A delivery hexacopter needs the lower deck of its hub, 60 a year, for rain and salt air. From the hub's centre, nose to −y, in mm, it meets six arm roots every 60° from +x (each four M4 threads at 106 and 128 out, 16 either side of the arm's line), four leg fittings at (±108.7, ±50) with M3 threads 18 × 31 apart, M4 battery posts at (±74, ±72), a live power board on six M3 screws at radius 73 from 30°, two 40 × 19 battery sockets at (±22, 128) with M2.5 threads 27 apart in y, a 12 mm button at (0, 147), 6 mm camera dampers at (±18, −170 ± 17), 12 mm grommets at (0, −177) and (−90, −23), and a canopy rim 298 wide from y −203 to 167, with six M3-size screws at (144.5, 25.8) and every 60°. Dampers and grommets suit a 3 mm panel; each arm pulls with 1.1 kN and must aim within 0.3°.

With a live board above it and aluminium bolted all over it, I want a sheet that neither conducts nor corrodes. Phenolic laminate does both jobs, and a router cuts the outline and every hole in one clamping, so their positions agree.

The dampers and grommets set the thickness at 3 mm. An arm's 1.1 kN spreads over four M4 screws, 275 N each, which presses on the hole's edge with 275 / (4 × 3) = 23 MPa. The arm holes are 4.1 mm, because they aim the arms. The battery posts get 4.5 mm and the M3 screws 3.4 mm, so these parts can settle where they fit.

The outline follows the canopy's rim about 1 mm outside it, which makes the plate 300 wide and 372 long. The socket openings have 0.2 mm of play a side and rounded corners, which a router leaves anyway.

The model, in CadQuery:

```python
"""Lower plate."""

import math
import cadquery as cq

ARMS = 6
ARM_ANGLES = [360 / ARMS * k for k in range(ARMS)]
ARM_Z = 605
CLEAR = {2.5: 2.9, 3: 3.4, 4: 4.5}  # clearance holes, ISO 273


def four(x, y):
    return [(x, y), (-x, y), (-x, -y), (x, -y)]


def pairs(xs, y):
    return [(x, side * y) for x in xs for side in (1, -1)]


def swung(point, angle):
    """A point of the plan, turned about the origin."""
    c, s = math.cos(math.radians(angle)), math.sin(math.radians(angle))
    return (point[0] * c - point[1] * s, point[0] * s + point[1] * c)


def both_sides(half):
    """A whole outline from its +x half."""
    return [*half, *[(-p[0], *p[1:]) for p in half[::-1]]]


ROOT_R = 100
ROOT_SIDE = 44
ROOT_HOLES = pairs((6, 28), 16)
ROOT_SEAT_HOLE = 4.1  # close holes in the lower plate aim each arm within 0.3 degrees
GROMMET_HOLE = 12
PLATE_T = 3
LOWER_Z = ARM_Z - ROOT_SIDE / 2 - PLATE_T
LOWER_OUTLINE = both_sides([(29, -204, 18), (46, -146, 28), (104, -112, 60), (150, -36, 60), (150, 36, 60), (104, 112, 60), (46, 146, 30), (26, 168, 16)])
TRIM_SCREW = (144.5, 25.8)
PDB_HOLES = [swung((73, 0), a + 30) for a in ARM_ANGLES]
PACK_SOCKETS = [(22, 128), (-22, 128)]
PACK_BODY = (40, 19)
PACK_SOCKET_PITCH = 27
BUTTON_AT, BUTTON_D = (0, 147), 12
DAMPER_HOLE = 6
LEG_COAX_AT = (-90, -23)
LEG_LEAN, LEG_Y, SKID_X = 20, 50, 314
FOAM_D = 32
SKID_Z = FOAM_D / 2
LEG_SOCKET_HOLES = four(9, 15.5)


def leg_x(z):
    return SKID_X - (z - SKID_Z) * math.tan(math.radians(LEG_LEAN))


POSTS = four(74, 72)
CAMERA_Y = -177
CAMERA_PLATE_Y = -170  # the middle of the four camera dampers, 7 behind the camera's axis
CAMERA_DAMPERS = four(18, 17)


def plate(corners, thickness):
    """A plate with corners (x, y, radius)."""
    part = cq.Workplane("XY").polyline([c[:2] for c in corners]).close().extrude(thickness)
    for x, y, r in corners:
        part = part.edges(cq.selectors.NearestToPointSelector((x, y, thickness / 2))).fillet(r)
    return part


ROOT_SCREWS = [swung((ROOT_R + x, y), a) for a in ARM_ANGLES for x, y in ROOT_HOLES]
TRIM_SCREWS = [swung(TRIM_SCREW, a) for a in ARM_ANGLES]
LEGS = [(1, -LEG_Y), (1, LEG_Y), (-1, LEG_Y), (-1, -LEG_Y)]
LEG_SCREWS = [(side * (leg_x(LOWER_Z) + x), y + dy) for side, y in LEGS for x, dy in LEG_SOCKET_HOLES]
PACK_SOCKET_SCREWS = [(x, y + side * PACK_SOCKET_PITCH / 2) for x, y in PACK_SOCKETS for side in (1, -1)]
CAMERA_DAMPER_HOLES = [(x, CAMERA_PLATE_Y + y) for x, y in CAMERA_DAMPERS]
LOWER_WAYS = [(0, CAMERA_Y), LEG_COAX_AT]

pack_openings = (
    cq.Workplane("XY")
    .pushPoints(PACK_SOCKETS)
    .rect(PACK_BODY[0] + 0.4, PACK_BODY[1] + 0.4)
    .extrude(PLATE_T)
    .edges("|Z")
    .fillet(5)
)

result = (
    plate(LOWER_OUTLINE, PLATE_T)
    .faces(">Z")
    .workplane(origin=(0, 0, 0))
    .pushPoints(ROOT_SCREWS)
    .hole(ROOT_SEAT_HOLE)
    .pushPoints(POSTS)
    .hole(CLEAR[4])
    .pushPoints(TRIM_SCREWS + LEG_SCREWS + PDB_HOLES)
    .hole(CLEAR[3])
    .pushPoints(PACK_SOCKET_SCREWS)
    .hole(CLEAR[2.5])
    .pushPoints(CAMERA_DAMPER_HOLES)
    .hole(DAMPER_HOLE)
    .pushPoints(LOWER_WAYS)
    .hole(GROMMET_HOLE)
    .pushPoints([BUTTON_AT])
    .hole(BUTTON_D + 0.2)
    .cut(pack_openings)
)
```
